At the front of an indexing head, flood coolant must stay out of the spindle bearing and oil must stay in. This fixed cover does both; neither liquid is under pressure.

The datum is the front face of the steel spacer it sits on, 106 mm across. An O-ring lies in that face between 78 and 84 mm diameter and needs a flat surface against it. Six clearance holes on a 92 mm circle lead through the 11 mm spacer to 1/4-20 threads in the body, 11.5 mm deep.

Through the middle runs the spindle's ground collar, 71 mm across, at up to 50 rpm. It ends 12.5 mm ahead of the datum. Chucks wider than the cover seat on that end and turn with it, so nothing fixed may reach them. Drag and seal wear should be low. We need 1,200 a year.

The chuck sets the thickness. With 12.5 mm from spacer to chuck, I make the cover 11.5 mm thick, which leaves 1 mm of running gap. The screw heads have to disappear too: counterbores 11 mm wide and 7.4 mm deep take a 6.35 mm head on a 1 mm copper sealing washer, with 4.1 mm of steel left beneath.

The running seal is an O-ring of 2.62 mm cord in a groove in the cover, so the collar stays a plain ground cylinder. The groove is 75.8 mm across and leaves 2.4 mm for the cord. That squeezes it by 8 %, little enough for low drag. Between groove and counterbores 2.6 mm of wall remains.

The bore is 71.3 mm, 0.15 mm clear of the collar all round once the cover is centred. Nothing on the part itself centres it: its 6.8 mm holes let it shift over 0.2 mm on the 6.35 mm screws, so it could rub the collar, with only 3 % squeeze left on the far side. I therefore have it centred at assembly: four evenly spaced strips of 0.1 mm shim go in from the front between bore and collar, 4 mm deep and so short of the O-ring, stay until the screws are tight, and then come out. They hold the cover within 0.07 mm of centre, which leaves at least 0.08 mm of clearance and keeps the squeeze between 6 and 11 %. Being round apart from its screw holes, the cover is turned from free-cutting bar, drilled and blackened. The rear face is plain, as the spacer's O-ring needs.

The part in build123d (millimetres):

```python
"""Spindle cover."""

from collections import namedtuple
from build123d import *

CLEAR_1_4 = 6.8
Groove = namedtuple("Groove", "d z width")
COLLAR_D = 71
COVER_D = 106
COVER_CIRCLE = 92
COVER_T = 11.5
COVER_SINK = (11, 7.4)
ROTARY_DEPTH, ROTARY_W = 2.4, 3  # rotary glands lie in the fixed piece and squeeze a 2.62 cord by 8%
COVER_GROOVE = Groove(COLLAR_D + 2 * ROTARY_DEPTH, 4, ROTARY_W)
Z = Vector(0, 0, 1)
ON_BASE = (Align.CENTER, Align.CENTER, Align.MIN)


def bolt_circle(d, count, z=0, start=0, frame=Location()):
    return [(frame * Rot(Z=start + 360 * k / count) * Pos(d / 2, 0, z)).position for k in range(count)]


def outline(points, plane=Plane.XY):
    """A sketch through corners (u, v) or (u, v, radius)."""
    with BuildSketch(plane) as sketch:
        with BuildLine():
            Polyline([p[:2] for p in points], close=True)
        make_face()
        for u, v, radius in (p for p in points if len(p) == 3):
            fillet(sketch.vertices().sort_by_distance((u, v, 0))[0], radius)
    return sketch.sketch


def turned(*points, plane=Plane.XZ):
    """Revolves a half section through corners (diameter, z) or (diameter, z, chamfer)."""
    with BuildSketch(plane) as section:
        add(outline([(p[0] / 2, p[1]) for p in points]))
        for d, z, size in (p for p in points if len(p) == 3):
            chamfer(section.vertices().sort_by_distance((d / 2, z, 0))[0], size)
    revolve(section.sketch, Axis(plane.origin, plane.y_dir))


def holes(places, way, d, depth, mode=Mode.SUBTRACT):
    with Locations([Plane(place, z_dir=way) for place in places]):
        Cylinder(d / 2, depth, align=ON_BASE, mode=mode)


def recess(cut):
    holes([(0, 0, cut.z)], Z, cut.d, cut.width)


with BuildPart() as cover:
    # Four 0.1 shims between bore and collar centre it while the screws are tightened
    turned((COLLAR_D + 0.3, 0, 0.5), (COVER_D, 0, 0.5), (COVER_D, COVER_T, 1.2), (COLLAR_D + 0.3, COVER_T, 0.5))
    recess(COVER_GROOVE)
    with Locations(bolt_circle(COVER_CIRCLE, 6, COVER_T)):
        CounterBoreHole(CLEAR_1_4 / 2, COVER_SINK[0] / 2, COVER_SINK[1])

result = cover.part
```
